The front cover of a driverless truck's body, taken off for service by one person. x is from the body's rear face, front negative; heights are from the ground.

- Stands over a steel skirt, 830 mm wide, whose top is at 178; meets side panels at x -118 and a deck at height 690.
- A scanner stays on the chassis when the cover comes off forward. It is 60 mm wide, from x -386 to -318 and height 204 to 284, and looks out level over 270° below height 252.
- Under the scanner a separate ledge, glued to the cover, reaches forward over the skirt; its top is at height 201.
- A switch stem of 32 mm diameter passes through the top at x -262. It is unscrewed, with its 62 mm knob, before the cover comes off.
- One M6 screw a side at x -133, height 251, in a sleeve of 7.8 mm; the cover must shift 1.5 mm each way to set its seams.
- Three light strips, 16 mm wide, show in front and on both shoulders.
- 300 a year; no injection mould.

At 300 a year without an injection mould, a shell this size is vacuum-formed: ABS, 3.85 mm thick, over one raised tool.

The scanner decides how it leaves the tool. Its view needs a slot right across the front, up to height 250, and a tool drawn upward would be locked in by it. So the hood is formed nose up and comes off along x. The sides close in by 1 to 2.5° towards the front, and every recess widens outward.

The slot's back wall stands at about x -326, swept back towards the sides for the wide view. It still misses the 270°: from the scanner's middle, at x -353, the wall lets it see only about 7° behind square on each side, some 194° in all. No slot in this cover can mend that, since a sight line 45° back would leave the flank at about x 60, far behind the cover's end. The need stays unmet, and the flanks unwatched, until each side of the truck has a scanner of its own for the missing 38°, or the scanners are laid out afresh. To see along a flank, a side scanner's middle must stand no further in than the flank's face; one like this reaches 33 mm beyond its middle, so two make the truck at least 896 mm wide instead of 830. The lead engineer has to choose between that width and a new layout of scanners, chassis and cover. Until one of them is in the model, this cover isn't to be made. A routed opening, 74 x 86 mm, lets the hood slip forward over the scanner.

The top has a 45° bevel all round and an 18 mm blend, since sharp corners would thin the sheet. The stem gets a 40 mm hole. The side screws pass through 13 x 11 mm slots, which leave at least 1.6 mm each way round the sleeve. The three light openings are routed in the same jig. Edges stop 2 mm short of skirt and panels.

CAD program (CadQuery, mm):

```python
"""Hood."""

import cadquery as cq
from math import atan2, cos, degrees, hypot, radians, sqrt, tan

HALF = 415
NOSE = -420
SKIRT_TOP = 178
PANEL_X = -118
DECK_Z = 690
DECK_HALF = 380
WEB_Y = 150
WEB_T = 12
WEB_OUT = WEB_Y + WEB_T
HOOD_WALL, BOW, BLEND, CREASE = 3.85, 2200, 18, 12
SHIELD = [(140, -417), (430, -408), (720, -374)]  # height, front
SHIELD_HALF, SHIELD_CORNER, COLLAR_X, COLLAR_CORNER = 403, 160, -404, 166
CROWN_X, CROWN_CORNER, TOP_X, TOP_DRAFT = -315, 140, -135, 1
SLOT_X = -326
SLOT_END = (-297, 450)
SLOT_TOP = 251
SLOT_EDGE = 8
LEDGE_Z = 201
NOTCH = [(70, SLOT_TOP - 1, 18), (45, 287, 8)]
TRAPEZOID, TRAPEZOID_DEPTH = [(281, 150), (116, 539, 1)], 12
TONGUE, TONGUE_DEPTH = [(16, 328, 8), (40, 550)], 3
SCOOP = [(-500, 272), (-275, 382, 6), (-207, 900), (-500, 900)]
STRIP_W = 16
STRIP_ENDS = (324, 537)
SHOULDER_ENDS = [(262, 648), (352, 661)]
HOOD_SEAM = 2
HOOD_SCREW = (-133, 251)
HOOD_Z = SKIRT_TOP + HOOD_SEAM
HOOD_SLOT = (13, 11)
ISOLATOR_X = -262
KNOB_HOLE = 40
SCANNER_WINDOW_R = 9
SCANNER_WINDOW = (37, 201.5, 287.5)


def outline(points, grow=0.0):
    """A polygon; a third number rounds that corner."""
    face = cq.Face.makeFromWires(cq.Wire.makePolygon([cq.Vector(p[0], p[1], 0) for p in points], close=True))
    for x, y, r in (p for p in points if len(p) == 3):
        corner = min(face.Vertices(), key=lambda v: hypot(v.X - x, v.Y - y))
        face = face.fillet2D(r, [corner])
    wire = face.outerWire()
    return wire.offset2D(grow, "intersection")[0] if grow else wire


def both(points):
    """Half an outline and its mirror image about the second axis."""
    return [*points, *[(-p[0], *p[1:]) for p in points[::-1]]]


def both_sides(points):
    """Half an outline and its mirror image about the first axis."""
    return [*points, *[(p[0], -p[1], *p[2:]) for p in points[::-1]]]


def plan(z, front, half, corner, draft, inset=0.0):
    """A bowed front between two sides that close in toward it, seen from above."""

    def side(x):
        return half - inset / cos(radians(draft)) + (x - PANEL_X) * tan(radians(draft))

    x = front
    for _ in range(12):  # where the bow meets the side
        x = front + BOW - sqrt((BOW - inset) ** 2 - side(x) ** 2)
    wire = (
        cq.Workplane("XY", origin=(0, 0, z))
        .moveTo(x, side(x))
        .threePointArc((front + inset, 0), (x, -side(x)))
        .lineTo(0, -side(0))
        .lineTo(0, side(0))
        .close()
        .val()
    )
    face = cq.Face.makeFromWires(wire)
    return face.fillet2D(corner - inset, [v for v in face.Vertices() if v.X < x + 1]).outerWire()


def flare(plane, points, depth, angle, grow=0.0):
    """An outline that widens by an angle as it leaves its plane."""
    start = grow / cos(radians(angle))
    near = outline(points, start).moved(plane.plane.location)
    far = outline(points, start + abs(depth) * tan(radians(angle))).moved(plane.workplane(offset=depth).plane.location)
    return cq.Workplane(obj=cq.Solid.makeLoft([near, far], True)).clean()


def shield(inset):
    """The hood's front, which leans back toward the top, and its upright flanks."""
    sections = [plan(z, x, SHIELD_HALF, SHIELD_CORNER, 2.5, inset) for z, x in SHIELD]
    return cq.Workplane(obj=cq.Solid.makeLoft(sections)).clean()


def crown(inset):
    """The top, and the bevel of 45 degrees all round it."""
    sections = [
        plan(DECK_Z + rise, CROWN_X, DECK_HALF, CROWN_CORNER, 11, rise + inset * sqrt(2)) for rise in (-150, 10)
    ]
    bevel = cq.Workplane(obj=cq.Solid.makeLoft(sections, True)).clean()
    lean = tan(radians(TOP_DRAFT))
    top = cq.Plane(origin=(TOP_X, 0, DECK_Z - inset), xDir=(1, 0, lean), normal=(-lean, 0, 1))
    above = cq.Workplane(top).rect(2000, 2000).extrude(100)
    return bevel.faces("<Z").wires().toPending().extrude(-380).cut(above)


def slot_wall(inset):
    """What lies behind the scanner's slot, whose wall is swept back toward the sides."""
    wire = outline(both_sides([(0, SLOT_END[1]), SLOT_END, (SLOT_X, WEB_OUT + 20, 600)]), -inset)
    return cq.Workplane("XY").add(wire).toPending().extrude(400)


def touches(skin, edge):
    """Whether an edge lies on a skin."""
    return skin.distance(cq.Vertex.makeVertex(*edge.positionAt(0.4).toTuple())) < 0.01


def between(part, first, second):
    """The edges of a part that lie on the skins of two solids."""
    skins = first.shells().val(), second.shells().val()
    return [e for e in part.edges().vals() if all(touches(skin, e) for skin in skins)]


def hood_body(inset):
    """All that the hood encloses: its outside at inset 0, the forming tool at the wall's thickness."""
    front, top = shield(inset), crown(inset)
    scoop = flare(cq.Workplane("XZ").workplane(offset=330), SCOOP, 100, 35, inset)
    scoops = [scoop, scoop.mirror("XZ")]
    trapezoid = flare(cq.Workplane("YZ").workplane(offset=-372), both(TRAPEZOID), -58, 45, inset)

    # stands proud of the flanks, behind and under a crease
    flank = cq.Workplane("XY").add(plan(150, COLLAR_X, HALF, COLLAR_CORNER, 1, inset)).toPending().extrude(560)
    middle = cq.Workplane("XY", origin=(2 * NOSE, -331, 0)).box(-200 - 2 * NOSE, 662, 2 * DECK_Z, centered=False)
    collar = flank.cut(scoops[0]).cut(scoops[1]).cut(middle)
    edges = [e for side in scoops for e in between(collar, flank, side) if e.positionAt(0.5).z < 700]
    collar = collar.newObject(edges).fillet(CREASE - inset)

    wall = flare(cq.Workplane("YZ").workplane(offset=-430), both(TONGUE), 60, 45, -inset)
    tongue_front = shield(TONGUE_DEPTH + inset)
    tongue = wall.intersect(tongue_front)
    edges = [e for e in between(tongue, wall, tongue_front) if e.positionAt(0.5).z < 500]
    tongue = tongue.newObject(edges).fillet(CREASE - inset)

    recess = trapezoid.cut(shield(TRAPEZOID_DEPTH + inset))

    # the scanner looks out of it
    slot = flare(
        cq.Workplane("YZ").workplane(offset=SLOT_END[0] + 10),
        both([(SLOT_END[1] - 10, 100), (SLOT_END[1] - 10, SLOT_TOP - 1), *NOTCH]),
        -150,
        2,
        inset,
    ).cut(slot_wall(inset))
    edges = [
        e
        for f in slot.faces().vals()
        if f.normalAt().x > 0.9
        for e in f.Edges()
        if e.BoundingBox().zmin > LEDGE_Z
    ]
    slot = slot.newObject(edges).fillet(SLOT_EDGE / 2 + inset)

    body = front.union(collar).intersect(top)
    body = body.faces(">Z").edges().filter(lambda e: e.positionAt(0.5).x < -1).fillet(BLEND - inset)
    edges = [e for e in between(body, front, top) if e.positionAt(0.5).x < -1 and e.positionAt(0.5).z > 600]
    body = body.newObject(edges).fillet(BLEND - inset)
    body = body.cut(recess)
    edges = [e for e in between(body, front, trapezoid) if e.positionAt(0.5).z > LEDGE_Z]
    body = body.newObject(edges).fillet(CREASE - inset)
    body = body.union(tongue).cut(slot)

    skin = slot.shells().val()
    edges = [
        e
        for f in body.faces().vals()
        if f.BoundingBox().zmax < 300 and all(touches(skin, k) for k in f.Edges())
        for e in f.Edges()
    ]
    rim = [e for e in edges if sum(e.isSame(k) for k in edges) == 1 and e.BoundingBox().zmax > 160]
    return body.newObject(rim).fillet(SLOT_EDGE - inset)


def light_slot(side, width):
    """The opening of a light strip, seen from the front: side 0 is the one in the tongue."""
    a, b = [(side * y, z) for y, z in SHOULDER_ENDS] if side else [(0, z) for z in STRIP_ENDS]
    dy, dz = b[0] - a[0], b[1] - a[1]
    return (
        cq.Workplane("YZ", origin=(NOSE - 10, (a[0] + b[0]) / 2, (a[1] + b[1]) / 2))
        .slot2D(hypot(dy, dz) + width, width, degrees(atan2(dz, dy)))
        .extrude(240 if side else 80)
    )


outer, inner = hood_body(0), hood_body(HOOD_WALL)
room = cq.Workplane("XY", origin=(2 * NOSE, -2 * HALF, HOOD_Z)).box(
    PANEL_X - HOOD_SEAM - 2 * NOSE, 4 * HALF, DECK_Z, centered=False
)
hood = outer.cut(inner).intersect(room)
for s in (-1, 0, 1):
    hood = hood.cut(light_slot(s, STRIP_W))

# the scanner stays on the chassis when the hood comes off
scanner_window = (
    cq.Workplane("YZ", origin=(SLOT_X - 6, 0, (SCANNER_WINDOW[1] + SCANNER_WINDOW[2]) / 2))
    .rect(2 * SCANNER_WINDOW[0], SCANNER_WINDOW[2] - SCANNER_WINDOW[1])
    .extrude(12)
    .edges("|X")
    .fillet(SCANNER_WINDOW_R)
)
hood = hood.cut(scanner_window)

# the switch's stem moves in it
hood = hood.cut(cq.Workplane("XY", origin=(ISOLATOR_X, 0, DECK_Z)).circle(KNOB_HOLE / 2).extrude(-12))

screw_slots = cq.Workplane("XZ").center(*HOOD_SCREW).slot2D(*HOOD_SLOT).extrude(HALF + 1, both=True)
hood = hood.cut(screw_slots)

result = hood
```
